A shelf divides a machine's hood: a moving carriage runs below, and the controls stand above. Cut wire ends must stay out of the controls. Depths are from the hood's front, widths from its middle.

- It lies between a lintel, whose back is at 20, and a rear rail, whose front is at 400.
- Front legs fill the corners to a depth of 50, outward from 480. The side sheets' inner faces are at 594.5.
- Its top lies at height 1021. The carriage's screen passes below, up to 1012.
- The control plate needs M4 threads at depth 144, 240 left and 140 right. Two wiring ducts need them at depth 365, 40 and 360 to each side.
- Mains and signal cables drop through separate rubber grommets for 50 holes, at depth 368, 490 to each side.
- Controls and wiring weigh 4 kg.
- 120 a year.

To keep wire ends out, the shelf fills the hood from side sheet to side sheet. It is 1189 wide and 350 deep behind the front legs. A tongue 958 wide runs 30 further forward between them to the lintel, with 1 of play at each leg.

It is flat DC01 sheet, 2 thick. A flange folded down at the front would hit the carriage's screen, which passes 7 below. The sheet is stiff enough without one: 40 N in the middle of the 380 span make 3.8 N m. On a strip only 420 wide that gives 14 MPa and a sag of 0.8.

Six 6 holes take M4 rivet nuts, since a thread in 2 mm would have under three turns. Two 50 holes near the rear corners take the grommets and keep mains and signals nearly a metre apart.

All of it is one laser cut. The shelf is welded in and powder coated with the hood.

The part in build123d (millimetres):

```python
"""Hood shelf. Its top is z = 0, and y = 0 lies 225 behind the hood's front."""

from build123d import *

def pm(size, middle=0):
    return (middle - size, middle + size)


def grid(xs, ys, zs):
    xs, ys, zs = [v if isinstance(v, (tuple, list)) else (v,) for v in (xs, ys, zs)]
    return [(x, y, z) for x in xs for y in ys for z in zs]


UP = (0, 0, 1)
DOWN = (0, 0, -1)
RIGHT = (1, 0, 0)
BACK = (0, 1, 0)
RIVET_HOLE = {4: 6, 5: 7}
HALF_W = 600
REAR_Y = 800
SHEET = 1.5
TUBE = 50
SIDE_X = HALF_W - 4
HOOD_Y = 350
HOOD_LEG_W = 120
HOOD_OPENING_X = HALF_W - HOOD_LEG_W
HOOD_SPAN, HOOD_MIDDLE_Y = REAR_Y - HOOD_Y - 2 * TUBE, (HOOD_Y + REAR_Y) / 2
PANEL_RAIL_D = 20
GROMMET_HOLE = 50
SIGNAL_HOLE_AT = (-490, 718)
MAINS_HOLE_AT = (490, 718)
CONTROL_X = -50
CONTROL_Y = 470
CONTROL_W = 420
CONTROL_SCREW_XS = pm(CONTROL_W / 2 - 20)
CONTROL_FOOT_HOLE = 24
DUCT_XS = pm(200)
DUCT_Y = 715
DUCT_SCREW_XS = pm(160)


def at(x=0, y=0, z=0, way=UP, turn=0):
    """A place whose z axis points along way."""
    return Plane((x, y, z), x_dir=BACK if way[0] else RIGHT, z_dir=way).location * Rot(0, 0, turn)


def each(points, way=UP, turn=0):
    return [at(*p, way, turn) for p in points]


def block(xs, ys, zs, mode=Mode.ADD):
    with Locations((min(xs), min(ys), min(zs))):
        Box(*(abs(b - a) for a, b in (xs, ys, zs)), align=Align.MIN, mode=mode)


def boss(points, way, diameter, length, mode=Mode.ADD):
    with Locations(*each(points, way)):
        Cylinder(diameter / 2, length, align=(Align.CENTER, Align.CENTER, Align.MIN), mode=mode)


def drill(points, way, diameter, depth):
    boss(points, way, diameter, depth, Mode.SUBTRACT)


screws = grid([CONTROL_X + x for x in CONTROL_SCREW_XS], CONTROL_Y + CONTROL_FOOT_HOLE, 0) + grid([duct + x for duct in DUCT_XS for x in DUCT_SCREW_XS], DUCT_Y, 0)
with BuildPart() as shelf:
    block(pm(SIDE_X - SHEET), pm(HOOD_SPAN / 2), (-2, 0))
    block(pm(HOOD_OPENING_X - 1), (HOOD_Y + PANEL_RAIL_D - HOOD_MIDDLE_Y, 0), (-2, 0))
    drill([(x, y - HOOD_MIDDLE_Y, 0) for x, y in (SIGNAL_HOLE_AT, MAINS_HOLE_AT)], DOWN, GROMMET_HOLE, 2)
    drill([(x, y - HOOD_MIDDLE_Y, z) for x, y, z in screws], DOWN, RIVET_HOLE[4], 2)

result = shelf.part
```
